This link joins a small robot's shoulder to its elbow, 225 mm away. Datum: shoulder axis, x toward the elbow, heights above the table.

- Shoulder reducer, below: ring Ø90, top face at 203, M3 threads on Ø84 at 27°, 45°, 63° and so on each quarter turn, screwed from above.
- Elbow reducer, above: ring Ø80, lower face at 195, M3 on Ø74 at 0°, ±15° and so on each quarter turn, screwed from below.
- Both hold grease; O-rings 74 × 1.5 and 64 × 1.5 seal the faces.
- M8 stop bolts: underneath on radius 69 at 0° and ±22°; on top at x = 167.

Room: heights 168 to 212, 60 mm to either side, but only 48 mm from x = 50 to 105, where the link swings up to a conduit fitting on the base.

Loads: 100 N upward, 175 mm beyond the elbow in any direction it can fold; 56 N m about the shoulder, 34 N m about the elbow. 4,000 a year, indoors.

Stretched out, 100 N bends the link near the shoulder by 100 × 340 mm = 34 N m. With the elbow square it twists it by 17.5 N m. Stiffness and low mass decide, and at this volume a pressure die casting in A380 gives thin ribs cheaply.

The link is a trough open downward, 36 mm deep, with a 6 mm deck, 4 mm walls and 3 mm ribs. Its second moment is about 91,000 mm⁴, so the bending stress is near 10 MPa. An open trough twists easily; slanted ribs brace it. Walls and pockets draft 1° toward the open side.

Each reducer sits in a milled bore on a floor 7 mm thick. The shoulder's screws are sunk, so their heads stay below the 210 mm top. The elbow's sit in a recess below, with a cross rib.

The elbow O-ring lies in a groove. The shoulder's lies overhead, in a step 0.3 mm smaller in radius than the ring, which stays put while the arm is lowered.

The part in CadQuery (millimetres):

```python
"""Arm one."""

import math
import cadquery as cq

UP, DOWN = 1, -1
PITCH = {3: 0.5, 4: 0.7, 8: 1.25}
CLEARANCE = {3: 3.4, 4: 4.5, 8: 9}
DRILL_POINT = 140
LEAD_IN = 0.4
MOUTH_BREAK = 0.3
ARM1_STOCK = 0.6
CORE_DRAFT = 1


def ring(radius, angles, z, centre=(0, 0)):
    return [(centre[0] + radius * math.cos(math.radians(a)), centre[1] + radius * math.sin(math.radians(a)), z) for a in angles]


def evenly(count, start=0):
    return [start + 360 * k / count for k in range(count)]


def both_sides(spots, z):
    return [(x, side * y, z) for x, y in spots for side in (1, -1)]


def lean(height, degrees):
    return height * math.tan(math.radians(degrees))


def bearing(start, end):
    return math.degrees(math.atan2(end[1] - start[1], end[0] - start[0]))


def tapped(size, spots, way, grip):
    """Blind threads for screws that go in by grip."""
    thread = round(grip + 1.5 * PITCH[size] + 0.2, 1)
    depth = round(thread + 1.5 * PITCH[size] + 0.2, 1)
    return dict(spots=spots, way=way, d=round(size - PITCH[size] + 0.04, 1), depth=depth, tap=size, thread=thread)


def tapped_through(size, spots, way, depth):
    return dict(spots=spots, way=way, d=round(size - PITCH[size] + 0.04, 1), depth=depth, tap=size)


def clear(size, spots, way, depth, **more):
    return dict(spots=spots, way=way, d=CLEARANCE[size], depth=depth, **more)


def deburred(holes):
    """The same holes with their mouths broken, for a hand can meet them."""
    mouth = max(holes["d"], holes.get("tap", 0), *holes.get("counterbore", ())[:1])
    return dict(holes, countersink=mouth + 2 * MOUTH_BREAK)


ARM_1 = 225
SIZE_20 = {"outside": 90, "length": 33.5, "outer_circle": 84}
SIZE_17 = {"outside": 80, "outer_circle": 74}
CORD, GROOVE_WIDTH, GROOVE_DEPTH = 1.5, 2, 1.15  # O-rings
J1_ARM_SEAL = 74
J2_ARM_SEAL = 64
J1_OUTER = [q + a for q in evenly(4, 45) for a in (-18, 0, 18)]
J2_LONG = [q + a for q in evenly(4) for a in (-15, 15)]
J2_SHORT = evenly(4)
J1_SEAT = 169.5
STOP_RADIUS = 69
J1_SPARE_STOP = 22
ARM1_Z, ARM1_HALF, SHOULDER_R, SHOULDER_Z, ARM1_EDGE = (174, 210), 43.5, 48.5, 170, 1.2
ARM1_WALL, ARM1_DECK, RIB, POCKET_R, POCKET_FILLET, DRAFT = 4, 6, 3, 1.5, 0.8, 1  # the deck's thickness
RECESS_R, RECESS_Z, CROSS_RIB = 40.9, 188, (2.6, 4, 1)  # the rib's width, height and edge radius
ARM1_RIBS = [((191, 16), (151, 42)), ((146, 42), (119, 0)), ((97, 42), (69, 0))]
EJECTOR_PADS, EJECTOR_R, EJECTOR_MARK = [(148, 38.5), (97, 38.5), (186, 38.5), (119, 0)], 3.5, (2.2, 0.4)
J1_FLEX_SEAT = J1_SEAT + SIZE_20["length"]
J2_FLEX_SEAT = RECESS_Z + 7
ELBOW_STOP_RADIUS, STOP_BOSS_R = 58, 7
SHOULDER_HOLES = deburred(clear(3, ring(SIZE_20["outer_circle"] / 2, J1_OUTER, ARM1_Z[1]), DOWN, ARM1_Z[1] - J1_FLEX_SEAT, counterbore=(6.5, 3.6)))
SHOULDER_JACKS = deburred(tapped_through(3, ring(SIZE_20["outer_circle"] / 2, evenly(4), ARM1_Z[1]), DOWN, ARM1_Z[1] - J1_FLEX_SEAT))
ELBOW_HOLES = clear(3, ring(SIZE_17["outer_circle"] / 2, J2_LONG + J2_SHORT, RECESS_Z, (ARM_1, 0)), UP, J2_FLEX_SEAT - RECESS_Z)
ELBOW_JACKS = tapped_through(4, ring(SIZE_17["outer_circle"] / 2, evenly(4, 57), RECESS_Z, (ARM_1, 0)), UP, J2_FLEX_SEAT - RECESS_Z)
ARM1_STOP_TAPS = deburred(tapped(8, ring(STOP_RADIUS, (0, J1_SPARE_STOP, -J1_SPARE_STOP), SHOULDER_Z), UP, 10))
STOP_RIB = ((STOP_RADIUS, 0), (61, 42))  # it ties a spare stop's boss to the middle one and the wall
ELBOW_STOP_TAP = tapped(8, [(ARM_1 - ELBOW_STOP_RADIUS, 0, ARM1_Z[1])], DOWN, 10)


def turned(profile, centre=(0, 0)):
    """The solid of an (r, z) outline about Z."""
    solid = cq.Workplane("XZ").polyline(profile).close().revolve(360, (0, 0, 0), (0, 1, 0))
    return solid.translate((centre[0], centre[1], 0))


def drill(body, spots, way, d, depth, tap=0, thread=0, counterbore=(), countersink=0):
    """Cuts a pattern of holes into the body; those with a thread depth are blind."""
    r = (tap or d) / 2
    outline = [(0, -0.3), (r, -0.3)]
    if counterbore:
        seat_d, seat = counterbore
        outline = [(0, -0.3), (seat_d / 2, -0.3), (seat_d / 2, seat), (r, seat)]
    if countersink:
        mouth = outline[1][0]
        outline[1:2] = [(countersink / 2 + 0.3, -0.3), (mouth, countersink / 2 - mouth)]
    if thread:
        outline += [(r, thread), (d / 2, thread), (d / 2, depth), (0, depth + lean(d / 2, 90 - DRILL_POINT / 2))]
    else:
        outline += [(r, depth + 0.3), (0, depth + 0.3)]
    tool = turned([(x, way * z) for x, z in outline]).val()
    return body.cut(cq.Compound.makeCompound([tool.moved(cq.Location(cq.Vector(*spot))) for spot in spots]))


def post(spot, radius, root, tip, draft=CORE_DRAFT):
    """A cast boss of that radius at its tip, which grows toward its root."""
    height = abs(tip - root)
    way = UP if tip > root else DOWN
    return cq.Solid.makeCone(radius + lean(height, draft), radius, height, cq.Vector(spot[0], spot[1], root), cq.Vector(0, 0, way))


def tube(inner, outer, z0, z1, centre=(0, 0)):
    return turned([(inner, z0), (outer, z0), (outer, z1), (inner, z1)], centre)


def seal_groove(bore, z, way, centre=(0, 0)):
    return tube(bore / 2 - 0.1, bore / 2 - 0.1 + GROOVE_WIDTH, z - way, z + way * GROOVE_DEPTH, centre)


def skin(*sections):
    """A drafted solid through wires."""
    return cq.Workplane(obj=cq.Solid.makeLoft(list(sections), True))


def bore(d, mouth, depth, centre=(0, 0), lead_in=LEAD_IN):
    """A machined seat with its lead-in; a negative depth goes down."""
    way = math.copysign(lead_in, depth)
    return turned([(0, mouth), (d / 2 + lead_in, mouth), (d / 2, mouth + way), (d / 2, mouth + depth), (0, mouth + depth)], centre)


def arm1_plan(z):
    """The outline at that height: a slot and the round shoulder, with blends between them."""
    less = lean(z - ARM1_Z[0], DRAFT)
    half, shoulder, blend = ARM1_HALF - less, SHOULDER_R - less, 30 + less
    cy = half + blend
    cx = math.sqrt((shoulder + blend) ** 2 - cy**2)
    turn = math.degrees(math.atan2(cy, cx))
    tx, ty, _ = ring(shoulder, [turn], z)[0]
    mx, my, _ = ring(blend, [(turn + 450) / 2], z, (cx, cy))[0]
    return (
        cq.Workplane("XY", origin=(0, 0, z))
        .moveTo(cx, half)
        .lineTo(ARM_1, half)
        .threePointArc((ARM_1 + half, 0), (ARM_1, -half))
        .lineTo(cx, -half)
        .threePointArc((mx, -my), (tx, -ty))
        .threePointArc((-shoulder, 0), (tx, ty))
        .threePointArc((mx, my), (cx, half))
        .close()
        .val()
    )


def arm1_pockets():
    """The open underside, between a middle rib, three pairs of slanted ones and those of the stops.

    The outlines are those of the pockets less their corner radius.
    """
    sketch = (
        cq.Sketch()
        .push([(ARM_1 / 2, 0)])
        .rect(ARM_1, 2 * (ARM1_HALF - ARM1_WALL))
        .reset()
        .push([(0, 0)])
        .circle(SHOULDER_R + 0.5, mode="s")
        .reset()
        .push([(ARM_1, 0)])
        .circle(RECESS_R + 2.2, mode="s")
        .reset()
        .push([(ARM_1 / 2, 0)])
        .slot(ARM_1, RIB, mode="s")
        .reset()
    )
    for (x0, y0), (x1, y1) in (*ARM1_RIBS, STOP_RIB):
        for side in (1, -1):
            start, end = (x0, side * y0), (x1, side * y1)
            middle = ((x0 + x1) / 2, side * (y0 + y1) / 2)
            sketch = sketch.push([middle]).slot(math.dist(start, end), RIB, bearing(start, end), mode="s").reset()
    for x, y, _ in set(both_sides(EJECTOR_PADS, 0)):
        sketch = sketch.push([(x, y)]).circle(EJECTOR_R, mode="s").reset()
    faces = sketch.clean().reset().faces().vals()
    return [wire for face in faces if face.Area() > 60 for wire in face.outerWire().offset2D(-POCKET_R, "arc")]


SHOULDER_PILOT_DEPTH, RELIEF_DEPTH = 4, 2.2
J1_SEAL_GRIP = 0.3  # the step is that much smaller than its O-ring, which so stays in it while the arm is lowered
J1_SEAL_STEP = J1_ARM_SEAL / 2 + CORD - J1_SEAL_GRIP  # a step, for no grooving cutter reaches so deep


def cast_arm1():
    low, top = ARM1_Z
    body = skin(arm1_plan(low), arm1_plan(top)).edges("<Z or >Z").fillet(ARM1_EDGE)
    body = body.union(post((0, 0), SHOULDER_R - 0.3, low + 1, SHOULDER_Z, 2))
    for pocket in arm1_pockets():
        sections = [
            pocket.offset2D(POCKET_R - lean(z - low, DRAFT), "arc")[0].moved(cq.Location(cq.Vector(0, 0, z)))
            for z in (low, top - ARM1_DECK)
        ]
        body = body.cut(skin(*sections).edges(">Z").fillet(POCKET_FILLET))

    for spot in ARM1_STOP_TAPS["spots"]:
        body = body.union(post(spot, STOP_BOSS_R, top - 1, SHOULDER_Z, DRAFT))
    for spot in ARM1_STOP_TAPS["spots"]:
        body = body.cut(post(spot, 2.3, SHOULDER_Z - 1, top - ARM1_DECK, 1.3))
    spot, depth = ELBOW_STOP_TAP["spots"][0], ELBOW_STOP_TAP["depth"]
    body = body.union(post(spot, STOP_BOSS_R - 0.5, top - 1, top - depth - 3, 2))
    body = body.cut(post(spot, 2.3, top + 1, top - depth + 1, 2))

    r, seat, relief = SIZE_20["outside"] / 2, J1_FLEX_SEAT - ARM1_STOCK, J1_SEAL_STEP - 1
    step = J1_FLEX_SEAT - SHOULDER_PILOT_DEPTH
    body = body.cut(turned([(0, SHOULDER_Z - 1), (r + 0.8, SHOULDER_Z - 1), (r + 0.2, step - 1), (r - 0.35, step), (r - 0.45, seat), (relief, seat), (relief - 2, seat + RELIEF_DEPTH), (0, seat + RELIEF_DEPTH)]))
    r, seat, relief = SIZE_17["outside"] / 2, J2_FLEX_SEAT + ARM1_STOCK, J2_ARM_SEAL / 2 - 3
    body = body.cut(turned([(0, top + 1), (r - 0.3, top + 1), (r - 0.7, seat), (relief, seat), (relief - 1, seat - RELIEF_DEPTH), (0, seat - RELIEF_DEPTH)], (ARM_1, 0)))
    body = body.cut(post((ARM_1, 0), RECESS_R - 0.4, low - 1, RECESS_Z, 1.6))
    mouth = cq.selectors.BoxSelector((ARM_1 - 1, -1, low - 0.01), (ARM_1 + 1, 1, low + 0.01))
    body = body.edges("%CIRCLE").edges(mouth).fillet(ARM1_EDGE)

    for spot in set(both_sides(EJECTOR_PADS, 0)):
        body = body.cut(post(spot, EJECTOR_MARK[0], low - 1, low + EJECTOR_MARK[1], 10))

    width, height, edge = CROSS_RIB
    length = 2 * (RECESS_R - 0.5)
    root_width = width + 2 * lean(height + 1, 5)
    for angle in (45, 135):
        rib = (
            cq.Workplane("XY", origin=(ARM_1, 0, RECESS_Z + 1))
            .slot2D(length + root_width, root_width, angle)
            .workplane(offset=-height - 1)
            .slot2D(length + width, width, angle)
            .loft(ruled=True)
            .edges("<Z")
            .fillet(edge)
        )
        body = body.union(rib)
    return body


part = (
    cast_arm1()
    .cut(tube(0, SIZE_20["outside"] / 2, SHOULDER_Z, J1_FLEX_SEAT))
    .cut(bore(SIZE_17["outside"], ARM1_Z[1], J2_FLEX_SEAT - ARM1_Z[1], (ARM_1, 0)))
    .cut(tube(0, J1_SEAL_STEP, SHOULDER_Z, J1_FLEX_SEAT + GROOVE_DEPTH))
    .cut(seal_groove(J2_ARM_SEAL, J2_FLEX_SEAT, -1, (ARM_1, 0)))
)
for holes in (SHOULDER_HOLES, SHOULDER_JACKS, ELBOW_HOLES, ELBOW_JACKS, ARM1_STOP_TAPS, ELBOW_STOP_TAP):
    part = drill(part, **holes)

result = part
```
